This part is the right wall of a hanging robot's chassis and ties its main units together. 50 a year, outdoors.

Datum: x inward from the plate's outer face, y toward the building, z up from the skids' underside (mm).

- Back plate on y 178: M6 at x 18, z 222, 372, 628.
- Deck on z 660: M6 at x 18, y −24 and 145.
- Control box on y −55, from z 220 up: M6 at x 18, z 260 and 620.
- Undercarriage tubes, with upright 12 mm sleeves whose tops lie at z 175: M6 at x 20, y −70 and 114.
- Two fan-arm sockets at y 24, z 270 and 570: 36 mm pilot, three M5 on a 54 mm circle.
- Winch gearbox inside, behind a 4 mm spacer that takes its 60 mm pilot, at y 112, z 405: four M6 on a 75 mm circle.
- The gearbox's motor, 60 mm square at y 72, must come out downward.
- Provision for an M12 safety eye at x 18, y 24 on top: 2 kN upward. The eye itself sits on the left wall, this one's mirror image; here the deck covers the hole.

Four neighbours meet this wall at right angles, so I fold it from one 3 mm sheet of 5052 with a flange toward each. Laser and brake need no tooling at 50 a year, and the alloy takes the 4 mm inside bends.

The top and foot flanges are 38 mm wide and the upright ones 30 mm. Their holes are drilled after bending, so that bend scatter doesn't shift them. M6 clinch nuts go in there, because the flanges' insides are hard to reach once the chassis is closed.

The bottom flange is split into two feet, 48 mm wide. The 141 mm between them lets the motor drop out.

Windows lighten the web. The lower one leaves a slanting strut to the rear foot.

The eye's hole lies close to the web, which keeps the bending in the top flange short. Even so, 2 kN acts 11 mm from the bend, and from the nut's 21 mm washer it spreads over only some 43 mm of flange: 2000 × 11 × 6 / (43 × 3²) = 341 MPa, against a yield of 190. The flange as drawn is too weak under a nut alone. Before the left wall gets its eye, a steel bar 80 × 20 × 12 mm, tapped M12 and laid along the bend, must replace nut and washer under the flange. It spreads the pull over 102 mm, which leaves 144 MPa. A drop test must confirm it.

The part in CadQuery (millimetres):

```python
"""Right side plate. Its outer face lies on x = 0 and its flanges run toward -x: the brief's x is negative here."""

import math
import cadquery as cq

CLEAR = {3: 3.4, 4: 4.5, 5: 5.5, 6: 6.6, 8: 9, 12: 13}
CLINCH_HOLE = {4: 5.4, 6: 8.7}
HOOP_D = 20
SKID_Y = 22
HOOP_PITCH = 184
HOOP_Z = 165
HOOP_Y = (SKID_Y - HOOP_PITCH / 2, SKID_Y + HOOP_PITCH / 2)
HOOP_BOLT_X = 150
SIDE_X, SIDE_T, BEND_R = 170, 3, 4
FRAME_FRONT, FRAME_BACK = -55, 178
FRAME_LOW, FRAME_TOP = HOOP_Z + HOOP_D / 2, 660
FLANGE, WIDE_FLANGE, FLANGE_BOLT_X, FOOT_WIDTH = 30, 38, 152, 48
BACK_BOLT_Z = (222, 372, 628)
DECK_BOLT_Y = (-24, 145)
SAFETY_EYE = (-FLANGE_BOLT_X, 24)  # as near the side plate's web as its nut allows
FAN_Z = 420
ARM_Y = 24
ARM_SPREAD = 150
ARM_Z = (FAN_Z - ARM_SPREAD, FAN_Z + ARM_SPREAD)
SOCKET_PILOT_D = 36
SOCKET_PCD = 54
WINCH_Y, WINCH_Z, SHEAVE_SPREAD = 112, 465, 60
SHEAVE_Z = (WINCH_Z - SHEAVE_SPREAD, WINCH_Z + SHEAVE_SPREAD)
GEARBOX_PCD = 75
GEARBOX_PILOT = 60
BOX_H = 440
BOX_LOW = 220
BOX_Z = BOX_LOW + BOX_H / 2
BOX_BOLT_Z = 180  # each way from the middle
BOTH = (1, -1)

edge, toe, bolt = BEND_R + SIDE_T, HOOP_Y[0] - 16, FLANGE_BOLT_X - SIDE_X
front, back, low, top = FRAME_FRONT + edge, FRAME_BACK - edge, FRAME_LOW + edge, FRAME_TOP - edge


def polar(radius, angle):
    return radius * math.cos(math.radians(angle)), radius * math.sin(math.radians(angle))


def circle_of(diameter, count, start=0):
    return [polar(diameter / 2, start + 360 * k / count) for k in range(count)]


def window(y0, y1, z0, z1, radius):
    """A cutter for a round-cornered window in the web."""
    return (
        cq.Workplane("YZ")
        .center((y0 + y1) / 2, (z0 + z1) / 2)
        .rect(y1 - y0, z1 - z0)
        .extrude(-SIDE_T)
        .edges("|X")
        .fillet(radius)
    )


def folded(plane, origin, width, outside, inward):
    """The section of a flange whose outer face is at outside, bent into the web, which lies inward (1 or -1) of it."""
    return (
        cq.Workplane(plane, origin=origin)
        .moveTo(-width, outside)
        .lineTo(-edge, outside)
        .tangentArcPoint((0, outside + inward * edge), relative=False)
        .lineTo(0, outside + inward * (edge + 1))
        .lineTo(-SIDE_T, outside + inward * (edge + 1))
        .lineTo(-SIDE_T, outside + inward * edge)
        .tangentArcPoint((-edge, outside + inward * SIDE_T), relative=False)
        .lineTo(-width, outside + inward * SIDE_T)
        .close()
    )


def holes(diameter, places, plane, origin=(0, 0, 0)):
    """Cutters for holes square to a plane, through the sheet that lies on it."""
    return cq.Workplane(plane, origin=origin).pushPoints(places).circle(diameter / 2).extrude(edge, both=True)


# web
plate = (
    cq.Workplane("YZ")
    .polyline([
        (toe, low), (back - 20, low), (back, low + 14), (back, top),
        (front, top), (front, BOX_LOW - 5), (toe, BOX_LOW - 18),
    ])
    .close()
    .extrude(-SIDE_T)
    .edges("|X")
    .edges(cq.selectors.BoxSelector((-SIDE_T - 1, toe - 1, BOX_LOW - 19), (1, front + 1, BOX_LOW - 4)))
    .fillet(4)
)
for y0, y1, z0, z1 in ((-32, 58, 316, 410), (-32, 58, 430, 524), (76, 154, 460, 634)):
    plate = plate.cut(window(y0, y1, z0, z1, 14))
strutted = (  # it leaves a strut to the rear foot
    cq.Workplane("YZ")
    .polyline([(76, 342), (76, 262), (126, 208), (152, 208), (152, 342)])
    .close()
    .extrude(-SIDE_T)
    .edges("|X")
    .fillet(14)
)
plate = plate.cut(strutted)

# feet and flanges
for y in (toe, back - 20 - FOOT_WIDTH):
    plate = plate.union(folded("XZ", (0, y, 0), WIDE_FLANGE, FRAME_LOW, 1).extrude(-FOOT_WIDTH))
plate = (
    plate
    .cut(window(toe + FOOT_WIDTH, back - 20 - FOOT_WIDTH, low - 20, low + 22, 10))
    .union(folded("XZ", (0, front + 10, 0), WIDE_FLANGE, FRAME_TOP, -1).extrude(-(back - front - 20)))
    .union(folded("XY", (0, 0, BOX_LOW + 15), FLANGE, FRAME_FRONT, 1).extrude(top - BOX_LOW - 25))
    .union(folded("XY", (0, 0, low + 22), FLANGE, FRAME_BACK, -1).extrude(top - low - 32))
)

# holes in the web, then in the flanges
plate = (
    plate
    .cut(holes(SOCKET_PILOT_D + 0.3, [(ARM_Y, z) for z in ARM_Z], "YZ"))
    .cut(holes(CLEAR[5], [(ARM_Y + a, z + b) for z in ARM_Z for a, b in circle_of(SOCKET_PCD, 3)], "YZ"))
    .cut(holes(GEARBOX_PILOT - 6, [(WINCH_Y, SHEAVE_Z[0])], "YZ"))
    .cut(holes(CLEAR[6] + 0.4, [(WINCH_Y + a, SHEAVE_Z[0] + b) for a, b in circle_of(GEARBOX_PCD, 4, 45)], "YZ"))
    .cut(holes(CLEAR[12], [(-SAFETY_EYE[0] - SIDE_X, SAFETY_EYE[1])], "XY", (0, 0, FRAME_TOP)))
    .cut(holes(CLINCH_HOLE[6], [(HOOP_BOLT_X - SIDE_X, y) for y in HOOP_Y], "XY", (0, 0, FRAME_LOW)))
    .cut(holes(CLINCH_HOLE[6], [(bolt, y) for y in DECK_BOLT_Y], "XY", (0, 0, FRAME_TOP)))
    .cut(holes(CLINCH_HOLE[6], [(bolt, BOX_Z + s * BOX_BOLT_Z) for s in BOTH], "XZ", (0, FRAME_FRONT, 0)))
    .cut(holes(CLINCH_HOLE[6], [(bolt, z) for z in BACK_BOLT_Z], "XZ", (0, FRAME_BACK, 0)))
)

result = plate
```
